- Job: fill the gap between two clamp plates in a quadcopter frame, and set the angle of its four arms.
- Datum: frame centre, x right, y forward, in mm.
- The arms are 7 thick and 14.5 wide, at 45° to the axes. Each root is a square corner with faces parallel to x and y, 4.5 from each axis; its tip and the corner nearer the y axis are rounded to 3. The flank nearer the x axis flares out to the clamp plates' edge at the waist and ends at x = ±18.1, in a corner rounded to 0.4. An arm slides in and out along its own length.
- The clamp must grip arms and filler alike.
- M3 screws pass at (±12.75, 53) and (±12.75, −54.5).
- The clamp plates cover it: 35 wide at the waist, 62 over the arm roots, from y = −59.3 to 57.8. At each end a gap 16 wide stays open for wires.
- Each motor twists its arm in plan with 0.8 N m; clamp friction carries this first.
- 5,000 a year, used outdoors and kept light.

The clamp grips evenly only if this plate is as thick as the arms, so I rout it from the same 7 mm 7075-T6 sheet.

- A cross with webs 9 mm wide gives every root two faces to butt on. That sets the angle without relying on screw holes.
- A third wall runs along one flank of each arm with 0.05 mm of clearance. It guides the arm in and stops it if a knock overcomes the friction.
- Socket corners have a 2.5 mm radius, less than the root's 3 mm, so the flat faces meet first.
- Two prongs at each end carry the standoff screws and leave the 16 mm gap open.
- The clamp plates hide the middle of the webs and prongs, so I cut windows there, 5 and 5.5 mm wide. About 2 mm of wall stays on each side.

The part in CadQuery (millimetres):

```python
"""Centre plate. The filler between the clamp plates, from the same sheet as the arms. Its four sockets set the true X."""

from math import sqrt
import cadquery as cq

ARM_T = 7  # arms and centre plate
SCREW_HOLE_D = 3.2
POST_X = 12.75
FRONT_Y = 53
REAR_Y = -54.5
STACK_PITCH = 30.5
ARM_W = 14.5
INNER_SCREW_R = STACK_PITCH / sqrt(2)
OUTER_SCREW_R = INNER_SCREW_R + 12
TIP_R = 0.4
ROOT_PLAY = 0.05  # between an arm's flank and the socket's wall
BODY_X = 17.5
LOBE_R = ARM_W / 2
LOBE_Y = OUTER_SCREW_R / sqrt(2) + LOBE_R
LOBE_ROOT_R = 4
ARM_EDGE = ARM_W / sqrt(2)  # where an arm's edge crosses x or y
WAIST_R = (BODY_X - ARM_EDGE) / (sqrt(2) - 1)
PRONG_R = BODY_X - POST_X
FORK_X = POST_X - PRONG_R
FORK = [(0, 21.2, 5), (6.4, 24.6, 4), (FORK_X, 35, 20)]  # outlines are lists of corners: (x, y, radius)
WEB_W = 9  # the centre plate's cross between the arm roots
SOCKET_R = 2.5
CROSS_WINDOW_W, CROSS_WINDOW_X, CROSS_WINDOW_Y = 5, 15, 18.5
PRONG_WINDOW_W, PRONG_WINDOW_Y, PRONG_WINDOW_L = 5.5, 38, 22


def pairs(*points):
    """Each point on the right side and on the left."""
    return [(side * x, y) for x, y in points for side in (1, -1)]


def square(pitch, y=0):
    """The four holes of a square pattern on the centre line."""
    return pairs((pitch / 2, y + pitch / 2), (pitch / 2, y - pitch / 2))


MIDDLE_POSTS = pairs((POST_X, FRONT_Y), (POST_X, REAR_Y))
LOBE = [(BODY_X, LOBE_Y, LOBE_ROOT_R), (LOBE_Y + ARM_EDGE, LOBE_Y, LOBE_R)]


def rearward(corners):
    """The same corners behind the middle, still listed the same way round."""
    return [(x, -y, r) for x, y, r in reversed(corners)]


CLAMP = LOBE + [(ARM_EDGE, 0, WAIST_R)] + rearward(LOBE)


def both_sides(corners):
    """A whole outline from its right half."""
    return corners + [(-x, y, r) for x, y, r in reversed(corners) if x]


def nearest(body, x, y):
    """The upright edge of a plate that lies nearest to a point."""
    return body.edges(cq.selectors.NearestToPointSelector((x, y, ARM_T / 2)))


def rounded(corners):
    """A polygonal plate with a radius of its own at each corner."""
    body = cq.Workplane("XY").polyline([(x, y) for x, y, _ in corners]).close().extrude(ARM_T)
    for x, y, radius in corners:
        if radius:
            body = nearest(body, x, y).fillet(radius)
    return body


def forked_plate():
    """Four lobes over the arm roots and a two-pronged fork at each end."""
    front = FORK + [(FORK_X, FRONT_Y, 0), (BODY_X, FRONT_Y, 0)]
    rear = [(BODY_X, REAR_Y, 0), (FORK_X, REAR_Y, 0)] + rearward(FORK)
    body = rounded(both_sides(front + CLAMP + rear))
    return body.union(cq.Workplane("XY").pushPoints(MIDDLE_POSTS).circle(PRONG_R).extrude(ARM_T))


web, side, far = WEB_W / 2, ARM_EDGE + ROOT_PLAY * sqrt(2), LOBE_Y + ARM_W
socket = [(web, web, SOCKET_R), (far, web, 0), (far, far + side, 0), (web, web + side, SOCKET_R)]
lips = pairs((BODY_X, web), (BODY_X, -web), (LOBE_Y - side, LOBE_Y), (LOBE_Y - side, -LOBE_Y))

plate = forked_plate()
for sx, sy in square(2):
    plate = plate.cut(rounded([(sx * x, sy * y, r) for x, y, r in socket]))
plate = plate.newObject([nearest(plate, x, y).val() for x, y in lips]).fillet(TIP_R)

cross_windows = (
    cq.Workplane("XY")
    .slot2D(2 * CROSS_WINDOW_X, CROSS_WINDOW_W)
    .extrude(ARM_T)
    .union(cq.Workplane("XY").slot2D(2 * CROSS_WINDOW_Y, CROSS_WINDOW_W, 90).extrude(ARM_T))
)
prong_windows = (
    cq.Workplane("XY")
    .pushPoints(pairs((POST_X, PRONG_WINDOW_Y), (POST_X, -PRONG_WINDOW_Y)))
    .slot2D(PRONG_WINDOW_L, PRONG_WINDOW_W, 90)
    .extrude(ARM_T)
)
screw_holes = cq.Workplane("XY").pushPoints(MIDDLE_POSTS).circle(SCREW_HOLE_D / 2).extrude(ARM_T)

result = plate.cut(cross_windows).cut(prong_windows).cut(screw_holes)
```
